Lab staff fix and free a centrifuge rotor with this nut. The rotor's hub sits on a tapered shaft and can stick there. Heights are from the floor of the hub's well.
- Well: 16 mm diameter, 25 mm deep, with an 8 mm hole in its floor.
- Shaft end: M6 x 1 stud, rising 8 mm above the floor when the hub is seated.
- A snap ring in the well has a clear inside diameter of 14.4 mm, wire of 1.6 mm, and its lower side at 10 mm height. It goes in together with the nut.
- Tightened to 4 N m with a 4 mm hex key from above.
- When undone, the nut must lift the hub off its taper before it leaves the stud, and stay in the hub.
- It must not stand above the well.
- It spins at 15,060 rpm and is autoclaved at 121 °C. Yearly need: 3,000.

The snap ring can serve both to keep the nut and to lift the hub, if the nut has a flange below it. I make the flange 15.6 mm across and 4 mm high. It catches the ring by 0.6 mm all round and rises 6 mm before it meets it. The stud holds for 8 mm, so the last two turns push the hub off its taper.

Above the flange a waist of 12.4 mm gives the ring room. Above that the nut returns to 15.6 mm, which guides it in the well, and ends level with the top at 25 mm.

At 4 N m the M6 thread pulls with about 3.3 kN. On the floor's ring from 8 to 15.6 mm that is 24 MPa.

Stainless 303 cuts cleanly and stands the autoclave. The nut is turned and tapped 12 mm deep, then domed in a second set-up. The hex socket, 6 mm deep, is broached over a drilled hole.

The model, in CadQuery:

```python
"""Rotor nut."""

import math

import cadquery as cq

NUT_D, NUT_H, NUT_THREAD, NUT_SOCKET = 15.6, 25, 12, 4
NUT_NECK = 12.4
NUT_FLANGE = 4
NUT_FLOAT = 6

NUT_DRILL, NUT_DEPTH, SOCKET_DEPTH, NUT_WAIST = 5, 15, 6, (NUT_FLANGE, NUT_FLANGE + NUT_FLOAT + 2)

# Rounded shoulder between the sloping top and the side
TOP_R, SHOULDER_Z, SHOULDER_R = 4.5, NUT_H - 2, 3
slope = math.atan2(NUT_H - SHOULDER_Z, NUT_D / 2 - TOP_R)
setback = SHOULDER_R * math.tan((math.pi / 2 - slope) / 2)

nut = (
    cq.Workplane("XZ")
    .moveTo(NUT_SOCKET / 2, NUT_H)
    .lineTo(TOP_R, NUT_H)
    .lineTo(NUT_D / 2 - setback * math.cos(slope), SHOULDER_Z + setback * math.sin(slope))
    .tangentArcPoint((NUT_D / 2, SHOULDER_Z - setback), relative=False)
    .lineTo(NUT_D / 2, 0)
    .lineTo(3, 0)
    .lineTo(3, NUT_THREAD)  # M6
    .lineTo(NUT_DRILL / 2, NUT_THREAD)
    .lineTo(NUT_DRILL / 2, NUT_DEPTH)
    .lineTo(NUT_SOCKET / 2, NUT_DEPTH + 0.3)
    .close()
    .revolve(360, (0, 0, 0), (0, 1, 0))
)

waist = (
    cq.Workplane("XY", origin=(0, 0, NUT_WAIST[0]))
    .circle((NUT_D + 1) / 2)
    .circle(NUT_NECK / 2)
    .extrude(NUT_WAIST[1] - NUT_WAIST[0])
)

socket = (
    cq.Workplane("XY", origin=(0, 0, NUT_H))
    .polygon(6, (NUT_SOCKET + 0.1) / math.cos(math.pi / 6))
    .extrude(-SOCKET_DEPTH)
)

result = nut.cut(waist).cut(socket)
```
